Inside a robot's forearm a steel drive tube, 32 mm across with a 3 mm wall, must be joined at each end to a shaft so that it turns with it but can slide on at assembly. The shaft has 34 involute teeth of module 0.8 and 20°, 28.8 mm over their tips, which stand 9 to 30 mm from its shoulder; the tube's end face lies 31.75 mm from that shoulder. The joint carries up to 12 N m in both directions at up to 3,900 rpm, turns inside a 50 mm bore, and is needed 1,200 times a year. A second, thinner drive shaft runs through the tube and the hollow shaft. At assembly the tube, with its half of each joint on it, must slide over a bush on that thinner shaft, 25.6 mm across.

The torque is small. What matters is little play, a true-running joint and easy assembly.

An internal spline is quickest to broach if the broach can run right through. So the sleeve is an open piece, 43 mm long, and not a blind socket cut in the tube. The first 31 mm keep the 26 mm bore with the spline and cover all the shaft's teeth, with 0.75 mm to spare at the shoulder. The last 12 mm open to 32.1 mm. The tube bottoms there and is welded all round.

At 38 mm outside, the wall is about 4.4 mm over the spline and 3 mm over the tube, with 6 mm free in the bore. The bar is 42CrMo4, already tempered to 30 HRC, so no quench distorts the spline. It is preheated for the weld.

The spline's flanks are 20° involutes, with gaps 1.257 mm wide on the 27.2 mm pitch circle. The shaft's teeth are 1.237 mm thick there, which leaves 0.02 mm of play. Flanks of two straight lines each would be simpler to draw, but at the 26 mm bore they would stand 0.04 mm into the shaft's tooth, and the sleeve would not slide on. The model follows the involute in short chords, to within 0.002 mm; the broach is ground to the curve itself.

The model, in build123d:

```python
"""J5 sleeve. It stands along Z with its splined end on z = 0, which lies 0.75 mm from the shaft's shoulder.

The heights in OUTER_SPLINE are the shaft's own; its shoulder is at 117.
"""

from dataclasses import dataclass, replace
from math import acos, cos, degrees, pi, radians, sin, tan
from build123d import *

WAYS = {"+X": ((1, 0, 0), (0, 1, 0)), "-X": ((-1, 0, 0), (0, 1, 0)), "+Y": ((0, 1, 0), (1, 0, 0)),
        "-Y": ((0, -1, 0), (1, 0, 0)), "+Z": ((0, 0, 1), (1, 0, 0)), "-Z": ((0, 0, -1), (1, 0, 0))}
CUT = Mode.SUBTRACT


def polar(radius, angle, centre=(0, 0)):
    return centre[0] + radius * cos(radians(angle)), centre[1] + radius * sin(radians(angle))


def both_sides(points):
    """The points, then their mirror images across the first axis, in order round an outline."""
    return [*points, *[(u, -v) for u, v in reversed(points)]]


def area(points):
    return sum(a[0] * b[1] - a[1] * b[0] for a, b in zip(points, [*points[1:], points[0]])) / 2


def outline(points, radius=0):
    with BuildSketch() as sketch:
        Polygon(*(points if area(points) > 0 else points[::-1]), align=None)
        if radius:
            fillet(sketch.vertices(), radius)
    return sketch.sketch


def level(axis, height, sketch):
    """The sketch set square to an axis ("X", "Y", "Z"), or parallel to a plane."""
    if isinstance(axis, Plane):
        return axis.offset(height) * sketch
    return {"X": Plane.YZ.offset(height), "Y": Plane.XZ.offset(-height), "Z": Plane.XY.offset(height)}[axis] * sketch


def pad(axis, sketch, start, end, mode=Mode.ADD):
    way = axis.z_dir if isinstance(axis, Plane) else WAYS["+" + axis][0]
    extrude(level(axis, start, sketch), amount=end - start, dir=way, mode=mode)


def revolved(profile, arc=360):
    """The solid that an outline of (radius, height) sweeps about Z."""
    with BuildPart() as solid:
        with BuildSketch(Plane.XZ):
            Polygon(*profile, align=None)
        revolve(axis=Axis.Z, revolution_arc=arc)
    return solid.part


@dataclass
class Round:
    """A turned shape. From `start` up, each (diameter, end) is a step of its outside or of its bore."""
    start: float
    outside: list
    inside: list = ()
    lead: float = 0.5
    cone: tuple = None  # the diameter that the upper end tapers to, and over what length

    @property
    def end(self):
        return self.outside[-1][1]

    def chamfer(self, step):
        return step if self.lead and step < 0.7 else min(self.lead, step / 2)

    def side(self, steps, out):
        """The (radius, height) corners of one side, with every proud edge chamfered."""
        points, z = [], self.start
        for k, (d, end) in enumerate(steps):
            low, high = (self.chamfer(out * (d - steps[n][0]) / 2) if 0 <= n < len(steps) else self.lead for n in (k - 1, k + 1))
            points += [(d / 2 - out * low, z), (d / 2, z + low)] if low > 0 and d else [(d / 2, z)]
            points += [(d / 2, end - high), (d / 2 - out * high, end)] if high > 0 and d else [(d / 2, end)]
            z = end
        if self.cone and out > 0:
            points[-2:] = [(steps[-1][0] / 2, z - self.cone[1]), (self.cone[0] / 2, z)]
        return list(dict.fromkeys((round(r, 6), round(z, 6)) for r, z in points))

    def solid(self):
        return revolved(self.side(self.outside, 1) + self.side(self.inside or [(0, self.end)], -1)[::-1])


@dataclass
class Teeth:
    """Involute teeth of 20 degrees, from start to end, with a tooth on +X."""
    # Each tooth is thinned by `backlash` on the pitch circle; the shaft's spline by 0.02
    module: float
    count: int
    start: float = 0
    end: float = 0
    backlash: float = 0.1

    @property
    def tip(self):
        return self.module * (self.count + 2)

    def flank(self, count):
        """Radius and half the tooth's angle at the root, and at the foot, middle and tip of the involute."""
        pitch = self.module * count / 2
        base, root, tip = pitch * cos(radians(20)), pitch - 1.25 * self.module, pitch + self.module

        def unrolled(r):
            return tan(acos(base / max(r, base))) - acos(base / max(r, base))
        half = (pi * self.module / 2 - self.backlash) / (2 * pitch) + unrolled(pitch)
        foot = max(base, root)
        return [(r, degrees(half - unrolled(r))) for r in (root, foot, (foot + tip) / 2, tip)]

    def cut(self):
        (root, a), *curve = self.flank(self.count)
        step = 360 / self.count
        near, far = [polar(r, h) for r, h in curve], [polar(r, step - h) for r, h in curve]
        with BuildSketch() as gap:
            with BuildLine():
                ThreePointArc(*near)
                Polyline(near[2], polar(self.tip / 2 + 1, curve[2][1]), polar(self.tip / 2 + 1, step - curve[2][1]), far[2])
                ThreePointArc(*far)
                Polyline(far[0], *([polar(root, step - a), polar(root, a)] if root < curve[0][0] else []), near[0])
            make_face()
        with BuildSketch() as gaps:
            with PolarLocations(0, self.count):
                add(gap.sketch)
        pad("Z", gaps.sketch, self.start, self.end, CUT)


OUTER_SPLINE = Teeth(0.8, 34, 126, 147, 0.02)
J5_TUBE, J6_TUBE = (32, 3), (16, 3.5)  # diameter, wall
TUBE_SOCKET = 12
J5_SLEEVE, J6_SLEEVE = (Round(0, [(d, splined + TUBE_SOCKET)], [(tube - 2 * wall, splined), (tube + 0.1, splined + TUBE_SOCKET)])
                        for d, splined, (tube, wall) in ((38, 31, J5_TUBE), (22, 28, J6_TUBE)))


def spline_socket(spline):
    """The outline of the broach: the spline's teeth before thinning, with room over their tips.

    Each flank follows the involute in ten chords, which from the bore outward lie within 0.002 mm of it.
    Two chords would cut into the shaft's teeth near the bore.
    """
    _, (base, wide), _, (tip, narrow) = replace(spline, backlash=0).flank(spline.count)
    radii = [base + (tip - base) * k / 10 for k in range(11)]
    flank = [(r, degrees(tan(acos(base / r)) - acos(base / r)) - wide) for r in radii]
    tooth = both_sides([*flank, (tip + spline.module / 5, -narrow)])
    return [polar(r, 360 * k / spline.count + half) for k in range(spline.count) for r, half in tooth]


sleeve = J5_SLEEVE
spline = OUTER_SPLINE

with BuildPart() as piece:
    add(sleeve.solid())
    pad("Z", outline(spline_socket(spline)), sleeve.start, sleeve.end, CUT)

result = piece.part
```
